At the top of an aircraft's nose-wheel fork, one piece joins the shock strut's piston to the two side plates that carry the wheel; three are needed a year. Heights are from the floor: the piston ends in a spigot 29.97 mm in diameter and 30 mm long, below a 34 mm collar at 330 mm, with a 6 mm cross bolt at 315 mm running fore and aft; the side plates' inner faces are 120 mm apart, and the tyre, 100 mm wide, reaches up to 280 mm, its axle 40 mm behind the strut. A landing pushes the wheel up with 1,200 N, in salt spray and grit.

The piece spans 120 mm between the side plates and has 50 mm of height between collar and tyre. A milled 6061-T6 block, 120 × 60 × 30 mm, fills the first, takes the spigot's whole length and leaves 20 mm above the tyre.

The collar bears on its top face and takes the landing load, so the bolt in the 6.1 mm cross hole only stops the spigot pulling out or turning. The 30 mm bore has a lead-in at the top.

Two M8 holes, 21 mm deep and 38 mm apart, are tapped into each end. Each side plate brings 600 N at 40 mm, or 24 N m. Over 38 mm that is 630 N, and half of the 600 N makes it 930 N on the worse screw, which is light work for an M8.

The model, in build123d:

```python
"""Fork crown. The origin is the block's middle, on the strut's axis and 315 mm above the floor; x runs across, y fore and aft, z up."""

from build123d import *

CROWN = (120, 60, 30)
CROWN_BORE = 30
CROWN_SCREWS = (-19, 19)
AXLE_THREAD = 21
LEAD_IN = 0.5
SIDES = {1: "Right", -1: "Left"}


def side_holes(half, ys, d, deep):
    """Tapped holes in both ends of a block, along x."""
    return [Solid.make_cylinder(d / 2, deep, Plane((side * half, y, 0), z_dir=(-side, 0, 0))) for side in SIDES for y in ys]


def bored_block(size, bore):
    with BuildPart() as part:
        Box(*size)
        chamfer(part.edges().filter_by(Axis.Z), 2)
        Cylinder(bore / 2, size[2], mode=Mode.SUBTRACT)
        chamfer(part.edges().filter_by(GeomType.CIRCLE).sort_by(Axis.Z)[-1], LEAD_IN)
    return part.part


with BuildPart() as part:
    add(bored_block(CROWN, CROWN_BORE))
    add(side_holes(CROWN[0] / 2, CROWN_SCREWS, 8, AXLE_THREAD), mode=Mode.SUBTRACT)
    Cylinder(3.05, CROWN[1], rotation=(90, 0, 0), mode=Mode.SUBTRACT)

result = part.part
```
